- Hinge pin for the small cast lever or button on the front of a drive carrier. Each carrier has two, so 40 000 a year.
- Datum: the pin's axis, z from the hinge's mid height.
- Two fixed ears: inner faces z ±5.77, outer faces z ±7.03, both with 2.0 mm holes.
- The moving part has two lugs between them, z 2.7 to 5.6 above and below the middle, with 2.0 mm holes. It must turn freely.
- Room above the upper ear: to z 8.1, within 1.89 mm of the axis. Below the lower ear: to z −8.
- Load: 59 N across the axis, shared by both lugs.
- It is put in from above by hand press and must stay in for life, indoors.

Only one end needs to be tight. A knurl 2.05 mm across grips the upper ear's 2.0 mm hole. It is 1.3 mm long and the ear 1.26 mm thick, so with the head down it ends level with the ear's inner face, within 0.05 mm, and about 0.1 mm short of the lug below. The rest is 1.95 mm across and slides through lugs and lower ear with 0.05 mm of play.

The head, 3 × 0.7 mm, ends the pressing stroke and stays below z 8.1. The shank is 14.2 mm long under it, so it just fills the lower ear. A 0.2 mm chamfer helps it find the holes.

Half the load, 29.5 N, acts about 2.2 mm from the middle of each ear. That gives 29.5 × 2.2 / 0.73 = 89 MPa in bending, easy for stainless 304 wire, which also needs no coating that would eat the play.

At 40 000 a year the pin is cold headed in one blow, then knurled.

The part in CadQuery (millimetres):

```python
"""Pivot pin. Headed; only the knurl under the head is tight, in the upper ear. The knurl is drawn as a plain cylinder.
z = 0 is the underside of the head, where it rests on the upper ear, about 7 mm above the hinge's mid height."""

import cadquery as cq

PIN_D = 1.95
PIN_L = 14.2
PIN_HEAD = (3, 0.7)
KNURL = (2.05, 1.3)

result = (
    cq.Workplane("XY")
    .circle(PIN_HEAD[0] / 2)
    .extrude(PIN_HEAD[1])
    .union(cq.Workplane("XY").circle(KNURL[0] / 2).extrude(-KNURL[1]))
    .union(cq.Workplane("XY").circle(PIN_D / 2).extrude(-PIN_L))
    .faces("<Z")
    .edges()
    .chamfer(0.2)
    .faces(">Z")
    .edges()
    .fillet(0.2)
)
```
